This part is the lower half of a rectangular vacuum chamber: the floor and the lower half of both sides. Outside is the atmosphere, 0.101 N/mm²; inside are vacuum and solvent vapour at up to 200 °C. The inside must wipe clean.

Datum: the chamber's axis, at the inner face of the back wall.

- Front flange, welded on, with its rear face 302 forward; its opening is 300 wide and 275 high, with corners of radius 12.
- Back plate, welded across the rear end.
- Upper half, welded on along both sides; it closes the other half of the opening.
- Outside ribs, 6 thick, run front to back: on the floor 60 each side of the axis, on the sides 60 above and below it.
- A hoop, 6 thick and 35 high, is welded round the outside, with its rear face 269.5 forward; the ribs end there, and it holds their front ends.
- Two legs under the floor, and M5 studs welded to the walls.

All vacuum seams are welded from inside, through the mouth. We build 400 a year.

Vapour, heat and welding point to 316L, electropolished after welding. The wall follows from the rib spacing. A 120 mm bay, held at both edges, sees 0.101 × 120² / (2 × t²): 81 MPa at 3 mm, against a yield of about 137 MPa at 200 °C. At 2 mm it would be 182 MPa, so I take 3 mm.

The piece is a plain U, 302 long, laser-cut and folded twice. A whole tube folded from one sheet would close round the brake's punch; a half comes off freely. The inside radius of 12 matches the flange's opening and leaves no sharp corner to clean.

The sides end on the axis. The long seams then lie midway between two ribs, where a held bay bends half as hard as at its edges, about 40 MPa. There they can also be reached from the mouth and ground flush. There are no holes, so nothing else in this half needs sealing.

The model, in build123d:

```python
"""Chamber floor. The origin lies on the chamber's axis, at the inner face of the back wall.
The z axis, called UP below, points forward in the oven; y points up."""

from build123d import *

CHAMBER_D, CHAMBER_W, CHAMBER_H, CHAMBER_T, CHAMBER_R = 307, 300, 275, 3, 12
RIM_T = 5
SHELL_L = CHAMBER_D - RIM_T
SHELL_Y, SHELL_Z = CHAMBER_W / 2 + CHAMBER_T, CHAMBER_H / 2 + CHAMBER_T  # outside, from the axis
UP = (0, 0, 1)


def nearest(sketch, *points):
    """The corners of a sketch that lie at these points."""
    return [sketch.vertices().sort_by_distance((x, y, 0))[0] for x, y in points]


def folded(points, t, r=0):
    """The section of a sheet with square bends: the points follow one face, and the metal lies to their left."""
    r = r or t
    path = [Vector(p) for p in points]
    lefts = [Vector(UP).cross((b - a).normalized()) for a, b in zip(path, path[1:])]
    other = [p + n * t for p, n in zip(path, [lefts[0], *(a + b for a, b in zip(lefts, lefts[1:])), lefts[-1]])]
    with BuildSketch() as section:
        Polygon(*[(p.X, p.Y) for p in path + other[::-1]], align=None)
        for k in range(1, len(path) - 1):
            outer, inner = (path[k], other[k]) if lefts[k - 1].cross(lefts[k]).Z > 0 else (other[k], path[k])
            fillet(nearest(section, (inner.X, inner.Y)), r)
            fillet(nearest(section, (outer.X, outer.Y)), r + t)
    return section.sketch


up = -1

with BuildPart() as half:
    extrude(folded([(up * SHELL_Y, 0), (up * SHELL_Y, up * SHELL_Z), (-up * SHELL_Y, up * SHELL_Z), (-up * SHELL_Y, 0)], CHAMBER_T, CHAMBER_R), amount=SHELL_L, dir=UP)

result = half.part
```
